A drive tray rattles in its server bay unless something takes up the side play. This spring does it, one in each side rail, using the drive itself to push it into action. That makes 400,000 a year.

Take x from the tray's front and y outward from the rail's inner face. The rail is 0.8 thick. Outside, it has a recess 0.2 deep and 4.1 high from x = 58.8 to 74.8, with two 1.8 pin holes at x = 64 and 69. A slit 4.6 high runs from 56.7 to 58.5, and a window 4.8 high from 24.6 to 48.6, all on one centreline. The drive's side will lie at y = −0.55 to −0.8, and the bay's wall at y = 1.1. At the slit and recess, nothing may reach the bay's wall. The drive slides in from the tray's back, between the rails, and may be changed several times.

The drive must push one end inward of the rail and make another place press outward, so the leaf is a lever with a knee. It is 301 stainless strip, 0.15 thick and 4 wide, sheared from strip of its own width and folded.

The tail lies in the recess, 0.05 below the rail's face, with two 1.8 holes for locating pins. The strip then steps over the recess's edge, 0.1 short of the wall, passes the slit and runs forward along the inner face. At x = 38.3, in the middle part of the window, it bends inward to a tip at y = −6.5.

The drive moves that tip by about 6 mm. The rail backs the strip from the slit to the window's edge at x = 48.6, so only the 20.6 mm from there to the tip can bend outward. Taken as fixed at that edge, with the knee still free, this gives 1.5 × 190,000 × 0.15 × 6/20.6² = 604 MPa, which only hard-rolled strip will bear. Stress rises once the knee meets the wall, so pressure and set need a test. Inside bends are four thicknesses.

The part in OpenSCAD (millimetres):

```openscad
// Leaf spring. y = 0 is the rail's inner face. The drive presses the tip flat, which bows the knee out against the bay's wall.

$fn = 96;

sheet = 0.8;
seat_h = 0.2;
locator_xs = [64, 69];  // for the pins of the welding jig
locator_d = 1.8;
leaf_t = 0.15;
leaf_w = 4;
leaf_corner = 0.5;
tail_y = sheet - seat_h + leaf_t / 2;
leaf_line = [[74.5, tail_y], [60.5, tail_y], [58.2, 0.95], [57.1, -leaf_t / 2], [38.3, -leaf_t / 2], [29.4, -6.3], [28, -6.5]];
leaf_radii = [for (i = [1:5]) 4.5 * leaf_t];
bend_steps = 16;
eps = 0.01;

function unit(v) = v / norm(v);
function normal(d) = [-d.y, d.x];
function turned(v, a) = [v.x * cos(a) - v.y * sin(a), v.x * sin(a) + v.y * cos(a)];
function reversed(list) = [for (i = [len(list) - 1:-1:0]) list[i]];

// The start, the bends and the end of one side of the strip.
function side(line, radii, offset) =
    let (
        last = len(line) - 1,
        directions = [for (i = [0:last - 1]) unit(line[i + 1] - line[i])]
    )
    [
        line[0] + normal(directions[0]) * offset,
        for (i = [0:len(radii) - 1])
            let (
                d1 = directions[i],
                d2 = directions[i + 1],
                angle = atan2(cross(d1, d2), d1 * d2),
                turn = sign(angle),
                setback = radii[i] * tan(abs(angle) / 2),
                centre = line[i + 1] - d1 * setback + normal(d1) * (turn * radii[i]),
                reach = offset - turn * radii[i]
            )
            for (k = [0:bend_steps])
                centre + turned(normal(d1), angle * k / bend_steps) * reach,
        line[last] + normal(directions[last - 1]) * offset
    ];

// The plane for sketches in x and z; they extrude toward -y.
module along(y) {
    translate([0, y, 0]) rotate([90, 0, 0]) children();
}

module strip_section(line, radii, thickness) {
    polygon(concat(
        side(line, radii, thickness / 2),
        reversed(side(line, radii, -thickness / 2))
    ));
}

// Rounds both corners of the strip's end at tip; the strip comes from the point before.
module end_corners(before, tip) {
    d = tip - before;
    translate([tip.x, tip.y, 0])
        rotate([0, 0, atan2(d.y, d.x)])
            along(leaf_t / 2 + eps)
                linear_extrude(leaf_t + 2 * eps)
                    for (m = [0, 1])
                        mirror([0, m])
                            translate([-leaf_corner, leaf_w / 2 - leaf_corner])
                                difference() {
                                    square(leaf_corner + eps);
                                    circle(leaf_corner);
                                }
}

module leaf() {
    last = len(leaf_line) - 1;
    difference() {
        linear_extrude(leaf_w, center = true)
            strip_section(leaf_line, leaf_radii, leaf_t);
        end_corners(leaf_line[1], leaf_line[0]);
        end_corners(leaf_line[last - 1], leaf_line[last]);
    }
}

module locators() {
    along(sheet + leaf_t)
        for (x = locator_xs)
            translate([x, 0, 0])
                cylinder(d = locator_d, h = sheet);
}

difference() {
    leaf();
    locators();
}
```
